A drone's rotor arm folds down for transport. This is the fixed half of its hinge. Distances count inward from the hinge pin; the arm's axis lies 10 mm above the pin.

- Two split clamps in the body, 10 mm wide and 30 mm in bore, are centred at 22 and 72 mm. A 4 mm dowel enters the far one from below.
- The body's plates end at 17 mm.
- The folding half has a tongue 8 mm wide on a 4 × 18 mm pin, and swings down 69°.
- A hand-turned collar locks the joint. Its inner end rests at 13 mm, with a 33 mm mouth that narrows by 5° a side. It must seat without play and not shake loose.
- Six leads pass in a 13 mm bush, 12 mm long, 2 mm above the arm's axis.
- Load: 108 N upward, 423 mm outboard.
- 800 a year.

The load gives 108 × 0.423 = 46 N m at the hinge. With the pin low, upward thrust closes the butt faces above it, and the pin takes roughly 2 kN of pull.

Nearly everything is round about the arm's axis, so I turn the piece from 6061-T6, then mill the fork and the leads' way. The clamped shank is 30 mm with a 22 mm bore. At the outer clamp it sees 108 × 445 / 1,884 = 26 MPa.

A 5° cone matches the collar's mouth and takes up all play. The 36 mm flange stands 1 mm behind the seated collar, so the cone always touches first. A groove in the cone holds an O-ring that brakes the collar against vibration.

The fork's slot is 8.2 mm wide for the 8 mm tongue, and deep enough for it to swing. The pin is tight in the fork, so it turns only in the tongue. Inside, the bore stops 12 mm short of the hinge and leaves metal for the 13 mm way. Over the outer 7.5 mm the fork's slot breaks into the way from below, by 1.5 mm, so there the bush alone parts the leads from the tongue.

The model, in build123d:

```python
"""Arm root. Fixed half of the fold: clamped spigot, flange, cone and two lugs. z runs outward, y is up.

The origin lies on the arm's axis at the shank's inner end, 81 mm inside the hinge pin.
EAR_TO, CLAMP_AT, ROOT_FROM, FOLD_AT, COLLAR_FROM and ORING_AT count outward from the drone's centre.
"""

import math
from build123d import *

EAR_TO = 260
ARM_D = 30
CLAMP_AT = (205, 255)
ROOT_FROM = 196
FLANGE_T = 3
COLLAR_D = 36
FOLD_AT = 277
FOLD_DROP = 10
FOLD_PIN = 4
LUG = 4
FORK_W = 8.2
SWING_DEPTH = 7.5
SWING_RISE = 7
FORK_R = 2
SEAT_D = 33
SEAT_ANGLE = 5
SEAT_DRAW = 1
NOSE_D = 30.6
COLLAR_FROM = EAR_TO + FLANGE_T + SEAT_DRAW
WAY_D = 13
WAY_RISE = 2
WAY_L = 12
ROOT_BORE = 22
ORING_D = 30
ORING_GROOVE = 2
ORING_AT = 267
LOW = (Align.CENTER, Align.CENTER, Align.MIN)
CUT = Mode.SUBTRACT


def seat_length(d):
    """How far the collar's cone runs until it is d across."""
    return (SEAT_D - d) / 2 / math.tan(math.radians(SEAT_ANGLE))


ROOT_L, ROOT_NECK, ROOT_SEAT, ROOT_FLOOR = FOLD_AT + LUG - ROOT_FROM, EAR_TO - ROOT_FROM, COLLAR_FROM - ROOT_FROM, FOLD_AT - WAY_L - ROOT_FROM
ROOT = ([(ARM_D - 1, 0), (ARM_D, 0.5), (ARM_D, ROOT_NECK), (COLLAR_D, ROOT_NECK), (COLLAR_D, ROOT_NECK + FLANGE_T), (SEAT_D, ROOT_NECK + FLANGE_T), (SEAT_D, ROOT_SEAT),
         (NOSE_D, ROOT_SEAT + seat_length(NOSE_D)), (NOSE_D, ROOT_L - 0.5), (NOSE_D - 1, ROOT_L)],
        [(ROOT_BORE + 2, 0), (ROOT_BORE, 1), (ROOT_BORE, ROOT_FLOOR), (0, ROOT_FLOOR), (0, ROOT_L)])


def half_section(outside, inside=None):
    inside = inside or [(0, outside[0][1]), (0, outside[-1][1])]
    with BuildSketch(Plane.XZ) as section:
        Polygon(*[(d / 2, z) for d, z in outside + inside[::-1]], align=None)
    return section.sketch


def tube_section(d, wall, plane=Plane.XY):
    with BuildSketch(plane) as section:
        Circle(d / 2)
        Circle(d / 2 - wall, mode=CUT)
    return section.sketch


butt = ROOT_L - LUG
with BuildPart() as root:
    revolve(half_section(*ROOT), Axis.Z)
    extrude(tube_section(COLLAR_D, (COLLAR_D - ORING_D) / 2, Plane.XY.offset(ORING_AT - ROOT_FROM)), ORING_GROOVE / 2, both=True, mode=CUT)
    with Locations((0, LUG - FOLD_DROP, butt)):
        Box(COLLAR_D, COLLAR_D, LUG, align=(Align.CENTER, Align.MIN, Align.MIN), mode=CUT)
    with BuildSketch(Plane.XY.offset(butt - SWING_DEPTH)):
        with Locations((0, SWING_RISE - FOLD_DROP)):
            RectangleRounded(FORK_W, COLLAR_D / 2, FORK_R, align=(Align.CENTER, Align.MAX))
    extrude(amount=SWING_DEPTH + LUG, mode=CUT)
    with Locations((0, WAY_RISE, ROOT_FLOOR)):
        Cylinder(WAY_D / 2, WAY_L, align=LOW, mode=CUT)
    with Locations((0, -FOLD_DROP, butt)):
        Cylinder((FOLD_PIN - 0.02) / 2, COLLAR_D, rotation=(0, 90, 0), mode=CUT)
    with Locations((0, 0, CLAMP_AT[0] - ROOT_FROM)):
        Cylinder((FOLD_PIN - 0.02) / 2, ARM_D, rotation=(90, 0, 0), align=LOW, mode=CUT)

result = root.part
```
